Under a steel lid, something has to grip twelve flat cables evenly without marking them, although their jackets vary a little in thickness. The jackets are 2.9 mm wide at 3.5 mm pitch, so the row is 41.4 mm across. Their tops lie 1.9 mm below the lid's underside. The lid sits over a holder with a recess 44.5 mm wide for this part, and the holder's rim is 0.3 mm below the lid. Along the cables, the lid reaches from 33 mm to 1 mm behind the line where the jackets end. The grip should be close to that line. A clamp presses each lid with 60 N. Two are fitted to a machine, so we need 120 a year.

Jackets of unequal thickness call for a soft layer, so this is rubber of about 30 Shore A, laser-cut from 2 mm sheet and glued to the lid. In the 1.9 mm gap it is squeezed 0.1 mm as soon as the lid is on.

It is 42 mm wide, which covers the row and leaves 1.25 mm to the recess on each side. Along the cables it is 16 mm long and ends 2 mm behind the jackets' ends.

The pad meets 12 x 2.9 x 16 = 557 mm² of jacket, so 60 N gives about 0.11 MPa. Rubber this soft should sink by some 0.2 mm more, less than the 0.3 mm between lid and rim. The lid then still bears on the cables; that is still to be tested with the thinnest jackets.

The part in CadQuery (millimetres):

```python
"""Lid pad."""

import cadquery as cq

CABLES = 12
CABLE_PITCH = 3.5
LID_PAD = (CABLES * CABLE_PITCH, 16, 2)

# 30 Shore A, so that thick and thin cables are gripped alike
pad = cq.Workplane("XY").box(*LID_PAD, centered=(True, True, False))

result = pad
```
